Behind the servers stand pairs of live 12 V copper bars. Design the guard for the back and sides of a pair's lower half; 1,500 a year.

Take z downward from the bars' feed point, x from the pair's middle, y from the rack's front.
- Bars and their screw heads lie within x = 13.5 either way and y = 1,000 to 1,047.5. Clips come on from the front.
- Four insulating spacers carry the bars, at z = 170, 411, 654 and 908. Their backs are at y = 1,052.8, each with a central 4.2 mm screw from behind. Until the feed is bolted, the bars must float 3 mm up or down.
- Down to z = 30 the feed's bolts need free access. A separate cover closes that gap, with an M4 screw at z = 39.
- Cross bars behind, front face at y = 1,054, send M4 screws forward at z = 215 and 596.
- The floor is at z = 991.35, with M5 threads at x = 26 either way, y = 1,035.

Hot exhaust air passes here, and the guard must be earthed.

A folded channel guards three sides and leaves the front open for the clips. It is 1.2 mm DC01, 37 mm wide, which leaves 3.8 mm between the screw heads and the steel. Its back lies against the cross bars at y = 1,054.

The channel starts at z = 30 and ends in two feet turned outward onto the floor. Toothed washers under the feet's screws bond it through the powder coat.

The spacers' screws pass through slots 4.8 wide and 10.8 high, which give the 3 mm of float each way. Three drawn collars take the M4 screws, as 1.2 mm sheet alone holds too little thread.

Between the fixings the back is perforated with hexagons, 4.5 mm across flats at 5.7 pitch, in rows of five and four. Over the full 37 mm width these fields are about 43 % open. Cluster punches make them quickly.

CAD program (CadQuery, mm):

```python
"""Lower cover, drawn on its head: z runs down from the bars' feed point to the floor."""

from math import cos, radians
import cadquery as cq

OU = 48
FLOOR, FIRST_LEDGE = 82, 92
SHELF_OU = 21
COLLAR = {4: 1.3}  # height by hole
SHEET = 1.2
COVER_W, COVER_FRONT, COVER_BACK, COVER_GAP = 37, 1005, 1054, 30  # in two lengths
COVER_FOOT_X, COVER_FOOT_Y = 26, 1035
BAR_FLOAT = 3  # up or down in the cover's slots, until the feed is bolted
VENT_AF, VENT_PITCH = 4.5, 5.7
VENT_FIELDS = [(49, 129), (239, 378), (444, 574), (692, 875), (941, 976)]  # from mid-height
TIES = (215, 596)
ACCESS_SCREW = 39
SPACERS = (170, 411, 654, 908)
BEND = 2 * SHEET
REAR_H = 41.5
CORE = (SHEET + REAR_H) / 2  # height of the bars' feed point above the ledge that carries the feed


def ledge(unit):
    return FIRST_LEDGE + (unit - 1) * OU


SHELF_Z = ledge(SHELF_OU)
BUS_MID = SHELF_Z + CORE
COVER_COLLARS = [(0, z) for z in (ACCESS_SCREW, *TIES)]


def facing(y):
    return cq.Workplane("XZ", origin=(0, y, 0))


def grid(centre, pitch, columns, rows):
    return [(centre[0] + (i - (columns - 1) / 2) * pitch, centre[1] + (j - (rows - 1) / 2) * pitch)
            for i in range(columns) for j in range(rows)]


def vents():
    step, points = VENT_PITCH * cos(radians(30)), []
    for start, end in VENT_FIELDS:
        rows = int((end - start) / step)
        for j in range(rows):
            points += grid((0, (start + end) / 2 + (j - (rows - 1) / 2) * step), VENT_PITCH, 5 - j % 2, 1)
    return points


reach = BUS_MID - FLOOR

t = SHEET
side = COVER_W / 2
depth = COVER_BACK - COVER_FRONT
length = reach - BEND - COVER_GAP

# channel, open to the front
channel = cq.Workplane("XY", origin=(0, COVER_FRONT, COVER_GAP))
inside = (
    channel.box(COVER_W - 2 * t, depth - t, length, centered=(True, False, False))
    .edges("|Z and >Y").fillet(t)
)
cover = (
    channel.box(COVER_W, depth, length, centered=(True, False, False))
    .edges("|Z and >Y").fillet(BEND)
    .cut(inside)
)

# feet, bent outwards at the floor end (greatest z)
foot = (
    facing(COVER_FOOT_Y)
    .moveTo(side - t, reach - 2 * BEND)
    .lineTo(side - t, reach - BEND)
    .tangentArcPoint((BEND, BEND))
    .lineTo(COVER_FOOT_X + 6, reach)
    .lineTo(COVER_FOOT_X + 6, reach - t)
    .lineTo(side + t, reach - t)
    .tangentArcPoint((-t, -t))
    .lineTo(side, reach - 2 * BEND)
    .close()
    .extrude(10, both=True)
)
cover = cover.union(foot).union(foot.mirror("YZ"))
foot_holes = (
    cq.Workplane("XY", origin=(0, COVER_FOOT_Y, reach))
    .pushPoints([(-COVER_FOOT_X, 0), (COVER_FOOT_X, 0)])
    .circle(6 / 2)
    .extrude(4, both=True)
)
cover = cover.cut(foot_holes)

# slots for the spacers
slots = (
    facing(COVER_BACK + t)
    .pushPoints([(0, z) for z in SPACERS])
    .rect(4.8, 4.8 + 2 * BAR_FLOAT)
    .extrude(3 * t)
    .edges("|Y").fillet(2)
)
cover = cover.cut(slots)

# drawn collars, inwards
collars = facing(COVER_BACK - t).pushPoints(COVER_COLLARS).circle((4 + t) / 2).extrude(COLLAR[4])
collar_holes = facing(COVER_BACK + t).pushPoints(COVER_COLLARS).circle(4 / 2).extrude(5 * t)
cover = cover.union(collars).cut(collar_holes)

# hexagonal vents, corners up and down
vent_plane = cq.Plane(origin=(0, COVER_BACK + t, 0), xDir=(0, 0, 1), normal=(0, -1, 0))
vent_holes = (
    cq.Workplane(vent_plane)
    .pushPoints([(z, -x) for x, z in vents()])
    .polygon(6, VENT_AF / cos(radians(30)))
    .extrude(3 * t, clean=False)
)
cover = cover.cut(vent_holes, clean=False)

result = cover
```
